A cabinet's swing handle is locked by a cam behind the door. This insert takes the key and turns the cam.

Heights are from the door's outer face.
- Key: 5 mm double-bit, DIN 43668, used from the front with 0.5 Nm.
- The handle's housing has a 15 mm bore, open at about 25 mm. From the door up to 4.5 mm it is 20.5 mm wide.
- Two ribs in the housing must stop the turn after 90 degrees. They begin 10.3 mm from the axis, and their faces lie 2 mm beside it. Between them the housing is hollow, with its nearest wall 11.9 mm from the axis.
- The door is 2 mm thick, with a 12.5 mm hole. An O-ring, 12 mm bore and 2 mm cord, seals it.
- The cam is 3 mm thick, with its front 2.5 mm behind the face. Its slot is 6.1 x 10.2 mm, so that its reach can be set, and an M5 nut holds it.
- The frame stands 19 mm behind the face.

The insert must stay where the key leaves it. 600 a year.

Nearly every surface here is round about one axis, so I turn the insert from free-cutting brass, mill the bit, lug and square, and chrome it.

The barrel is 14.8 mm for the 15 mm bore. A well 12.6 mm wide and 7 mm deep leaves a 5 mm pin with two wings, 2 mm thick and 9 mm across, for the key.

A 19 mm flange sits in the wide part of the housing, so the insert cannot come out forward. Its underside is drawn 1.6 mm above the door, but the 2 mm O-ring lifts the insert by 0.1 mm, until the flange meets the housing's step at 4.5 mm. The ring stays squeezed by 0.3 / 2 = 15%. That seals the hole, and the friction holds the insert in place.

A lug on the flange reaches 11.5 mm from the axis and meets the ribs with about 0.5 / 0.011 = 45 N.

Behind the flange follow a 12 mm shank through the door, a 6 mm square and an M5 thread. The square is only 1.5 mm long, shorter than the cam is thick, so the nut clamps the cam against the shank.

CAD program (CadQuery, mm):

```python
"""Key insert."""

import cadquery as cq

KEY_D = 15
HUB_SHANK = 12
KEY_TOP, KEY_WELL, KEY_FLANGE, KEY_LUG = 25.5, (12.6, 18.5), (19, 1.6, 4.4), 11.5  # diameters and heights; the last is the lug's reach from the axis
KEY_SQUARE = 6
KEY_NECK = -4
KEY_END = -11.5
RELIEF = (3.9, 1.5)
CAM_Z = -2.5


def level(z):
    return cq.Workplane("XY", origin=(0, 0, z))


def threaded_end(end, neck):
    """M5 stud with its relief, from the tip to the shoulder."""
    return (
        cq.Workplane("XZ")
        .polyline([
            (0, end),
            (2, end),
            (2.5, end + 0.5),
            (2.5, neck - RELIEF[1]),
            (RELIEF[0] / 2, neck - RELIEF[1]),
            (RELIEF[0] / 2, neck),
            (0, neck),
        ])
        .close()
        .revolve(360, (0, 0), (0, 1))
    )


def key_barrel():
    r = KEY_D / 2 - 0.1
    well = level(KEY_WELL[1]).circle(KEY_WELL[0] / 2).extrude(KEY_TOP - KEY_WELL[1])
    return (
        level(KEY_FLANGE[2])
        .circle(r)
        .extrude(KEY_TOP - KEY_FLANGE[2])
        .faces(">Z")
        .edges()
        .chamfer(0.5)
        .cut(well)
    )


def key_flange():
    """With the lug that meets the housing's stops."""
    d, bottom, top = KEY_FLANGE
    lug = level(bottom).center(0, KEY_LUG / 2).rect(4, KEY_LUG).extrude(top - bottom)
    return level(bottom).circle(d / 2).extrude(top - bottom).union(lug)


def key_bit():
    """Takes the 5 mm double-bit key of DIN 43668."""
    height = KEY_TOP - KEY_WELL[1]
    wings = level(KEY_WELL[1]).slot2D(9, 2, 45).extrude(height)
    return level(KEY_WELL[1]).circle(5 / 2).extrude(height).union(wings)


hub = level(CAM_Z).circle(HUB_SHANK / 2).extrude(KEY_FLANGE[1] - CAM_Z)
square = level(KEY_NECK).rect(KEY_SQUARE, KEY_SQUARE).extrude(CAM_Z - KEY_NECK)

result = (
    key_barrel()
    .union(key_bit())
    .union(key_flange())
    .union(hub)
    .union(square)
    .union(threaded_end(KEY_END, KEY_NECK))
)
```
